At the front of a sliding rack panel, this part holds 24 duplex adapters in one row and the drawer's two latches, and must stand a 100 N tug at its middle; 4,000 are made a year. From its centre (x, z) and front face (y): adapter bodies are 9.3 x 13 mm with M2 screws 18 mm apart above and below, M3 threads in the drawer wait at x = ±200, z = ±13.2 behind y = 1.2, the rack ears leave x = ±211.5, the panel is 43.5 mm high and the housing starts at y = 10.5, except for two lugs under its top edge at y = 10 (x = ±183 to ±203, down to z = 14.75) and a tongue on each side wall (x = ±208.9 to ±210.1, z within ±16) that reaches forward to y = 1.5. Each latch has a body 14.4 mm high with 1.7 mm grooves, its inner face at x = 191.5 and a front cover reaching in to x = 183; it slides 4 mm inward and pushes a 5.2 mm spring on a 3 mm spigot with a 3.4 mm tip, at y = 12, against a seat due at x = 187.1. A 6 mm clip on the spigot, behind the seat, keeps the latch from sliding out.

The tug decides the section: 100 x 400 / 4 = 10 N m between the ends. A flat 1.2 mm sheet has only 6.4 mm³ through the cut-outs and would see about 1,570 MPa. Flanges 10 mm deep at top and bottom raise this to about 62 mm³ and bring it to 160 MPa. DC01 can yield from 140 MPa, so the flanges' free edges may give a little; the whole section yields only at about 110 mm³ x 140 MPa = 15 N m, so the plate stands the tug. The plate is DC01, punched, folded and powder coated.

With the latches pushed in, x = ±179 is free. A pitch of 14.6 mm puts the last flange at 172.6 and leaves 4.9 mm of metal between cut-outs. These are 9.7 x 13.4 mm, with room for powder. The M2 screws form their threads in 1.8 mm holes, which saves tapping 48 of them.

Each latch slot is 15 mm high and open at the plate's end, so the latch slides in. Its inner end at x = 187.5 stops the latch after 4 mm. A tab folded back from the slot is the spring's seat, with a 3.8 mm hole for the spigot.

The model, in CadQuery:

```python
"""Front plate; z = 0 is its lower edge, and the brief's centre is at z = MID."""

import cadquery as cq

H = 43.5
MID = H / 2
T = 1.2
BEND = 2 * T
M2_PILOT = 1.8
M3_CLEAR = 3.8
SEAM = 10
RELIEF = 1.5
PLATE_X = 209.5
PLATE_SCREW_X, PLATE_SCREW_RISE = 200, 13.2
ADAPTERS, ADAPTER_PITCH = 24, 14.6
CUTOUT, FIXING_PITCH = (9.7, 13.4), 18  # SC simplex footprint, with room for the powder
LATCH_SLOT_X, LATCH_SLOT_H = 187.5, 15  # the slot's end stops the latch
SEAT_X, SEAT_W, SEAT_END, SEAT_HOLE = 187.1, 7, 16.5, 3.8  # spring seat
SEAT_ROOT = SEAT_X - BEND
SPRING_Y = 12
ADAPTER_XS = [(i - (ADAPTERS - 1) / 2) * ADAPTER_PITCH for i in range(ADAPTERS)]
PLATE_SCREWS = [(s * PLATE_SCREW_X, MID + k * PLATE_SCREW_RISE) for s in (-1, 1) for k in (1, -1)]

plate = (
    cq.Workplane("YZ")
    .moveTo(SEAM, 0)
    .lineTo(BEND, 0)
    .tangentArcPoint((0, BEND), relative=False)
    .lineTo(0, H - BEND)
    .tangentArcPoint((BEND, H), relative=False)
    .lineTo(SEAM, H)
    .lineTo(SEAM, H - T)
    .lineTo(BEND, H - T)
    .tangentArcPoint((T, H - BEND), relative=False)
    .lineTo(T, BEND)
    .tangentArcPoint((BEND, T), relative=False)
    .lineTo(SEAM, T)
    .close()
    .extrude(PLATE_X, both=True)
)

cutouts = cq.Workplane("XZ").pushPoints([(x, MID) for x in ADAPTER_XS]).rect(*CUTOUT).extrude(-T)
fixings = (
    cq.Workplane("XZ")
    .pushPoints([(x, MID + k * FIXING_PITCH / 2) for x in ADAPTER_XS for k in (-1, 1)])
    .circle(M2_PILOT / 2)  # the screws form their own threads
    .extrude(-T)
)
screws = cq.Workplane("XZ").pushPoints(PLATE_SCREWS).circle(M3_CLEAR / 2).extrude(-T)
ends = cq.Workplane("XZ").pushPoints([(-PLATE_X, MID), (PLATE_X, MID)])
latch_slots = ends.rect(2 * (PLATE_X - LATCH_SLOT_X), LATCH_SLOT_H).extrude(-T)
seat_reliefs = (
    cq.Workplane("XZ")
    .pushPoints([(-PLATE_X, MID), (PLATE_X, MID)])
    .rect(2 * (PLATE_X - SEAT_ROOT), SEAT_W + 2 * RELIEF)
    .extrude(-T)
)
plate = plate.cut(cutouts).cut(fixings).cut(screws).cut(latch_slots).cut(seat_reliefs)

seat = (
    cq.Workplane("XY", origin=(0, 0, MID))
    .moveTo(SEAT_ROOT - T, 0)
    .lineTo(SEAT_ROOT, 0)
    .tangentArcPoint((SEAT_X, BEND), relative=False)
    .lineTo(SEAT_X, SEAT_END)
    .lineTo(SEAT_X - T, SEAT_END)
    .lineTo(SEAT_X - T, BEND)
    .tangentArcPoint((SEAT_ROOT, T), relative=False)
    .lineTo(SEAT_ROOT - T, T)
    .close()
    .extrude(SEAT_W / 2, both=True)
)
spring_holes = (
    cq.Workplane("YZ", origin=(0, SPRING_Y, MID))
    .circle(SEAT_HOLE / 2)
    .extrude(SEAT_X, both=True)
)

result = plate.union(seat).union(seat.mirror("YZ")).cut(spring_holes)
```
